Halfway along each 1 m rail of an engraver, a leg stops the rail from sagging under a passing gantry; it carries about 20 N, and 6,000 are needed a year. Take the rail's inboard face at the height of its axis as datum. The rail's underside is 10 mm lower, and its face has two M2.5 threads, 4.4 mm deep, 7.5 mm above the datum and 13 mm apart. The leg stands on a plastic base whose top is 36 mm below the datum; two M2.5 screws rise 5 mm out of it, 13 mm apart and 9 mm inboard. Wheels pass under the rail on axles 19.85 mm below the datum: their bearings, 16 mm across, come to 4.5 mm outboard of the face, and their bolts end 4.5 mm inboard of it. Each bolt has an M5 lock nut, 9.2 mm across corners, against the bearing's inboard side. The laser's air fitting passes 12.5 mm inboard.

The leg has to reach round moving wheels, and its shape is the same all along its width. So it is a 24 mm slice of a 6063-T6 extrusion, drilled and tapped in a jig, then tumbled and anodised.

A ledge 4 mm thick carries the rail from below, so the small screws only locate it. The ledge reaches 4 mm under the rail and stops 0.5 mm short of the passing bearings. Below it the leg steps inboard to a 5 mm wall between 6.5 and 11.5 mm from the rail's face. That leaves 2 mm to the wheel bolts and 1 mm to the air fitting. The wheel nuts pass 1.2 mm under the ledge, so it can't be much thicker.

The load acts about 11 mm outside the wall's middle: 20 x 11 / 100 = 2.2 MPa in a 24 x 5 mm section.

The upper plate is 5 mm thick with 2.9 mm holes. The sole has M2.5 threads 7 mm deep for the base's screws.

CAD program (OpenSCAD, mm):

```openscad
// Middle leg.

$fn = 96;

CLEAR = 2.9;  // ISO 273 clearance hole for M2.5
PROFILE = 20;  // 20-series V-slot, slotted on two opposite faces
HALF = PROFILE / 2;
LAND = 7.5;  // small screws go into the solid corners of the section
RAIL_Z = 45;
PAD_T = 1;
BASE_H = 8;
LEG_W = 24;
LEG_T = 5;
LEG_OUT = 11.5;  // from the rail's side to the leg's inboard face
LEG_PLATE = 5;
LEG_STEP = 3;
LEG_LEDGE = 4;
LEG_SCREW_Y = 6.5;
LEG_THREAD = 7;
LEG_SOLE = PAD_T + BASE_H - RAIL_Z;
LEG_FILLET = 0.4;
eps = 0.01;

// x runs outward from the rail's inner side, y up from the rail's centre. It stands clear of the lower wheels.
module leg_section() {
    shelf = -HALF - LEG_LEDGE;
    offset(r = -LEG_FILLET) offset(delta = LEG_FILLET)
        offset(r = LEG_FILLET) offset(delta = -LEG_FILLET)
            polygon([
                [-LEG_OUT, LEG_SOLE], [LEG_T - LEG_OUT, LEG_SOLE],
                [LEG_T - LEG_OUT, shelf], [LEG_LEDGE, shelf],
                [LEG_LEDGE, -HALF], [0, -HALF],
                [0, HALF], [-LEG_PLATE, HALF],
                [-LEG_PLATE, 0], [LEG_STEP - LEG_OUT, 0],
                [LEG_STEP - LEG_OUT, -LEG_STEP], [-LEG_OUT, -LEG_STEP]
            ]);
    // the sole keeps its sharp corners
    translate([-LEG_OUT, LEG_SOLE]) square([LEG_T, 1]);
}

module leg() {
    difference() {
        rotate([90, 0, 0])
            linear_extrude(LEG_W, center = true) leg_section();
        for (y = [-LEG_SCREW_Y, LEG_SCREW_Y]) {
            translate([eps, y, LAND]) rotate([0, -90, 0])
                cylinder(d = CLEAR, h = LEG_PLATE + 2 * eps);
            translate([LEG_T / 2 - LEG_OUT, y, LEG_SOLE - eps])
                cylinder(d = 2.5, h = LEG_THREAD + eps);
        }
    }
}

leg();
```
